A vehicle's drive wheel hangs on a swinging arm. The arm's pivot needs holding at its outer end, and that is this part's job. Two per vehicle, 100 a year.

Seen from the side, from the wheel's axle (x forward, z up):
- pivot axis at x = 130, z = -33
- steel cross wall to fix to: face at x = 168.5, from z = 31 upward
- floor plate: edge at x = 162.5, top at z = 31
- tyre: radius 75, moving up 11 and down 16

Across the vehicle, your inner face is 249.5 mm from the centreline. A sill stands at 269. The pivot is a 12 mm shoulder screw ending in M10 x 16, whose shoulder seats on your inner face; a lock nut 5 mm high goes behind.

Loads at the pivot: 600 N fore and aft, 500 N up, 300 N sideways.

The pivot lies 64 mm below the only surface I can weld to, so the lug is a flat plate that hangs down past the floor. It is laser cut from S235, tumbled, welded, and coated with the chassis.

The sideways push sets the thickness, because it bends the plate the weak way. At floor level 300 × 64 / 833 mm³ = 23 MPa with 10 mm, and the fore-and-aft load adds about 9. Ten millimetres also gives M10 a full thread. With nut and screw end it reaches 265.5, inside the sill.

The weld edge runs from z = 31 to 100. Below that the plate steps back to x = 160.5, which clears the floor's edge by 2 mm. There are 20 mm of metal from the hole's centre to the back and lower edges. The back edge, at x = 110, stays more than 30 mm from the tyre as it swings.

The thread is cut after welding, so that heat can't pull the pivot out of line.

The part in FreeCAD (millimetres):

```python
"""Pivot lug. Carries the pivot's outer end, beyond the wheel's middle.
x and z run from the wheel's axle; y = 0 is the middle of the plate's thickness, 254.5 from the vehicle's centreline."""

import math

import FreeCAD as App
import Part
from FreeCAD import Vector

BASE_L = 1220
SKIRT_T = 3
STEEL_T, FLOOR_T, FLOOR_Z = 3, 10, 96  # FLOOR_Z is the height of the floor's underside above the ground
FLOOR_TOP = FLOOR_Z + FLOOR_T
TIE_POST = (12, 105)
BULKHEADS_X = (SKIRT_T + TIE_POST[1] + (STEEL_T - BASE_L) / 2, -170, 170, 570)
DRIVE_BAY = BULKHEADS_X[2] - STEEL_T / 2
WHEEL_D = 150
SWING_T = 10
PIVOT_X = 130
PIVOT_DROP = 33


def outline(corners, y):
    """A face at y through corners (x, z), or (x, z, radius) where the corner is round."""
    points = [Vector(c[0], y, c[1]) for c in corners]
    bends = []
    for i, corner in enumerate(corners):
        p = points[i]
        if len(corner) == 2:
            bends.append([p])
            continue
        radius = corner[2]
        back_dir = (points[i - 1] - p).normalize()
        next_dir = (points[(i + 1) % len(points)] - p).normalize()
        half = back_dir.getAngle(next_dir) / 2
        reach = radius / math.tan(half)
        middle = p + (back_dir + next_dir).normalize() * (radius / math.sin(half) - radius)
        bends.append([p + back_dir * reach, middle, p + next_dir * reach])
    edges = []
    for i, bend in enumerate(bends):
        edges.append(Part.LineSegment(bends[i - 1][-1], bend[0]).toShape())
        if len(bend) == 3:
            edges.append(Part.Arc(*bend).toShape())
    return Part.Face(Part.Wire(edges))


step, back, low = FLOOR_TOP - WHEEL_D / 2, PIVOT_X - 20, -PIVOT_DROP - 20
lug = outline([(back, low, 12), (DRIVE_BAY - 8, low, 4), (DRIVE_BAY - 8, step), (DRIVE_BAY, step), (DRIVE_BAY, 100), (DRIVE_BAY - 12, 100), (back, step, 20)], -SWING_T / 2).extrude(Vector(0, SWING_T, 0))
lug = lug.cut(Part.makeCylinder(10 / 2, 2 * SWING_T, Vector(PIVOT_X, -SWING_T, -PIVOT_DROP), Vector(0, 1, 0)))

result = lug
Part.show(result)
```
